- End fitting of the wire liner in a robot welding torch neck. It locates the liner's rear end and lets a fitter pull the liner out.
- Datum: the floor of its seat in the neck's end; + is rearward.
- Seat: 9.5 mm across and 2 mm deep. Ahead of it the bore is 8 mm to −16, then narrows to 7 mm.
- Behind: the torch body's floor at +2.5 keeps the fitting in. Wire up to 1.6 mm arrives from there.
- Gas, 18 l/min, must pass from behind into the 8 mm bore.
- Liner: close-wound steel coil, 4.2 mm outside and 1.8 mm inside. It must be gripped for good.
- For removal, only a bent nail or small hook can be counted on.
- 2,000 a year, at low cost.

The liner is held by crimping, so the metal must deform without cracking. That calls for ductile C260 brass, turned from bar.

The head is 9.4 mm across and 2 mm thick, flush with the neck's end. Two flats, 5.6 mm apart, open a way for gas on each side. Over the 8 mm bore they leave 9.5 mm² together, which 18 l/min crosses at 32 m/s.

Below the head a 5.4 mm body runs 13 mm forward. Its socket is 9 mm deep and 4.3 mm across; at 4.2 mm, the liner's own size, there would be no play to push the coil in. The 0.55 mm wall crimps easily, and the crimp takes up the play. Between head and body is a neck 3.6 mm across and 2 mm long. A hook passes down beside a flat and catches the 1 mm ledge under the head.

The wire hole is 1.8 mm, like the liner, and opens behind in a 0.8 mm chamfer that leads the wire in.

The model, in build123d:

```python
"""Liner nipple. Z points to the rear, from under the head."""

import math
from build123d import *

EDGE = 0.3
SLIP = 0.1
FLAT_POINT = 180
NIPPLE_SEAT_D = 9.5
LINER_D, LINER_BORE = 4.2, 1.8
NIPPLE_HEAD_D, NIPPLE_HEAD_L, NIPPLE_FLATS = NIPPLE_SEAT_D - SLIP, 2, 5.6  # gas passes the flats
NIPPLE_D, NIPPLE_L, NIPPLE_GRIP = 5.4, 13, 9
NIPPLE_SOCKET_D = LINER_D + SLIP  # lets the coil in; the crimp takes up the play
NIPPLE_NECK_D, NIPPLE_NECK_L = 3.6, 2  # a nail or hook gets under the flats here, and draws the liner
NIPPLE_FUNNEL = 0.8


def point_l(d, angle):
    """Length of a drill's point."""
    return d / 2 * math.tan(math.radians(90 - angle / 2))


def turned(*corners):
    """Half section of a round body about Z, through corners (diameter, z), closed along the axis."""
    ends = [(0, z) for d, z in (corners[-1], corners[0]) if d]
    with BuildSketch(Plane.XZ) as section:
        Polygon(*[(d / 2, z) for d, z in corners], *ends, align=None)
    return section.sketch


def drilled(d, mouth, bottom, angle=FLAT_POINT):
    """Half section of a hole on Z that is d across from mouth to bottom, and ends in the drill's point."""
    return turned((d, mouth), (d, bottom), (0, bottom + math.copysign(point_l(d, angle), bottom - mouth)))


def groove(d0, d1, z, width):
    """Section of a square groove between two diameters, from z up."""
    with BuildSketch(Plane.XZ) as section:
        with Locations(((d0 + d1) / 4, z + width / 2)):
            Rectangle(abs(d1 - d0) / 2, width)
    return section.sketch


def flats(across, d, z):
    """What two flats take off a diameter d, at height z."""
    with BuildSketch(Plane.XY.offset(z)) as section:
        with GridLocations(0, across + d, 1, 2):
            Rectangle(2 * d, d)
    return section.sketch


def rims(builder, *places):
    """The circular edges about Z at the places (diameter, z)."""
    return [e for e in builder.edges().filter_by(GeomType.CIRCLE)
            if any(abs(2 * e.radius - d) < 1e-3 and (e.arc_center - Vector(0, 0, z)).length < 1e-3 for d, z in places)]


with BuildPart() as nipple:
    revolve(turned((NIPPLE_D, -NIPPLE_L), (NIPPLE_D, 0), (NIPPLE_HEAD_D, 0), (NIPPLE_HEAD_D, NIPPLE_HEAD_L)), Axis.Z)
    revolve(groove(NIPPLE_NECK_D, NIPPLE_D, -NIPPLE_NECK_L, NIPPLE_NECK_L), Axis.Z, mode=Mode.SUBTRACT)
    revolve(drilled(NIPPLE_SOCKET_D, -NIPPLE_L, NIPPLE_GRIP - NIPPLE_L), Axis.Z, mode=Mode.SUBTRACT)
    revolve(drilled(LINER_BORE, NIPPLE_HEAD_L, -NIPPLE_L), Axis.Z, mode=Mode.SUBTRACT)
    chamfer(rims(nipple, (LINER_BORE, NIPPLE_HEAD_L)), NIPPLE_FUNNEL)
    chamfer(rims(nipple, (NIPPLE_HEAD_D, NIPPLE_HEAD_L), (NIPPLE_SOCKET_D, -NIPPLE_L)), EDGE)
    extrude(flats(NIPPLE_FLATS, NIPPLE_HEAD_D, 0), NIPPLE_HEAD_L, mode=Mode.SUBTRACT)

result = nipple.part
```
